Needed, 200,000 a year: the toothed drum that houses a watch's mainspring and drives its train, turning once in 7.2 hours at up to 3.9 N mm. The spring is 1.2 mm high, 0.09 thick and 390 long, and its outer end must be able to slip round the drum's wall at full wind. Heights count from the upper face of a train wheel that passes beneath: the driven pinion (10 leaves, module 0.164, axis 6.724 mm away) spans 0 to 0.635, the arbor's 1.57 mm lower journal ends at a shoulder at 0.365, a lid 10.62 mm across and 0.2 thick closes the top, another wheel passes over at 1.95, and the surrounding pocket has a radius of 6.3 mm up to 1.45 and 5.75 mm above that. A small bridge over the pinion stands into the pocket from 0.65 to 1.15 and comes within 5.67 mm of the drum's axis.

The ratio of 7.2 to a 10-leaf pinion fixes 72 teeth. Drawn toothed rod in brass C360 brings them ready made, so the drum is turned and drilled in one chucking and then nickel plated.

The teeth are kept for the lowest 0.4 mm. Above them the rod is turned down to 11.1 mm, just under the tooth roots, so that no trace of the gaps is left in the drum.

The overall height is 1.75 mm, which leaves 0.2 mm to share between the wheels above and below. A 0.25 mm floor and the lid's seat leave 1.3 mm inside for the 1.2 mm spring.

The cavity is 10.4 mm across with a smooth 0.35 mm wall for the spring's end to slip on. The lid presses into a 10.6 mm recess, where the wall thins to 0.25 mm. The 1.6 mm bore runs on the journal.

The model, in CadQuery:

```python
"""Barrel. z = 0 is its underside, 0.1 mm above the face that the brief's heights count from."""

from math import cos, degrees, radians, sin
import cadquery as cq


def polar(r, angle):
    return (r * cos(radians(angle)), r * sin(radians(angle)))


BARREL_H = 1.75
WHEEL_T = 0.2
OGIVE = (1.45, 1.3, 1.45)
BARREL = (0.164, 72, OGIVE)
DRUM_R = 5.55
DRUM_IN_R = 5.2
LID_R = 5.3
BARREL_TEETH_H = 0.4
BARREL_FLOOR = 0.25
ARBOR_JOURNALS = (1.6, 2.0)


def teeth(module, count, form):
    """The sketch of a watch gear: radial flanks and ogive tips, one tooth along x."""
    r, half, pitch = module * count / 2, degrees(form[0] / count), 360 / count
    top, root = r + form[1] * module, r - form[2] * module
    tip = r + 0.55 * (top - r)
    outline = cq.Workplane("XY").moveTo(*polar(r, half - pitch))
    for k in range(count):
        a = k * pitch
        outline = (
            outline.lineTo(*polar(root, a + half - pitch))
            .lineTo(*polar(root, a - half))
            .lineTo(*polar(r, a - half))
            .threePointArc(polar(tip, a - 0.7 * half), polar(top, a))
            .threePointArc(polar(tip, a + 0.7 * half), polar(r, a + half))
        )
    return outline.close()


def disc(d, start, end):
    return cq.Workplane("XY", origin=(0, 0, start)).circle(d / 2).extrude(end - start)


barrel = (
    teeth(*BARREL)
    .extrude(BARREL_TEETH_H)
    .union(disc(2 * DRUM_R, BARREL_TEETH_H, BARREL_H))
    .cut(disc(ARBOR_JOURNALS[0], 0, BARREL_FLOOR))
    .cut(disc(2 * DRUM_IN_R, BARREL_FLOOR, BARREL_H))
    .cut(disc(2 * LID_R, BARREL_H - WHEEL_T, BARREL_H))
)

result = barrel
```
